Two circuit boards ride one above the other on four M3 screws in a drone. The upper one carries a gyro, which must be shielded from rotor vibration at 230 to 370 Hz. One soft mount goes in each board hole: eight a craft, 16,000 a year.

- Boards: 1.6 mm thick, holes 4.1 mm, on a 30.5 mm square.
- The screws stand 17.5 mm above the face on which the stack rests. A 4 mm lock nut closes each and must engage fully.
- Parts on the facing sides of the boards need at least 5 mm between them.
- Parts under the lower board need at least 1 mm below it.
- The lower board runs hot.
- The mount must stay in its board while the stack is lowered over the screws.
- One design for both boards.

Heat and softness together call for silicone, and this number justifies a mould. It parts along the axis, and a pin forms the bore.

The damper is a grommet. Its neck is 4.1 mm across and 1.6 mm long, so it fills the board's hole, and 6.5 mm flanges on both sides keep it there during assembly. The 3.1 mm bore leaves 0.5 mm of silicone between screw and board, so the two never touch.

The flanges differ in height: 1.5 mm on one side and 3 mm on the other. With the long ends facing each other, the boards stand 6 mm apart. The short end leaves 1.5 mm under the lower board. The same piece, turned over, serves both.

Two dampers stack to 12.2 mm. With the 4 mm nut that makes 16.2 mm, so the screw passes right through the nut. The outer edges are chamfered 0.4 mm. How much vibration the mount keeps from the gyro is still to be tested.

The part in CadQuery (millimetres):

```python
"""Damper."""

import cadquery as cq

BOARD_T, BOARD_HOLE = 1.6, 4.1
DAMPER_D, DAMPER_BORE, DAMPER_SHORT, DAMPER_LONG = 6.5, 3.1, 1.5, 3
DAMPER_H = DAMPER_SHORT + BOARD_T + DAMPER_LONG


def turned(profile):
    """A round piece from its half section (radius, z)."""
    return cq.Workplane("XZ").polyline(profile).close().revolve(360, (0, 0), (0, 1))


r, neck, c = DAMPER_D / 2, BOARD_HOLE / 2, 0.4
result = turned([(DAMPER_BORE / 2, 0), (r - c, 0), (r, c), (r, DAMPER_SHORT), (neck, DAMPER_SHORT), (neck, DAMPER_SHORT + BOARD_T),
                 (r, DAMPER_SHORT + BOARD_T), (r, DAMPER_H - c), (r - c, DAMPER_H), (DAMPER_BORE / 2, DAMPER_H)])
```
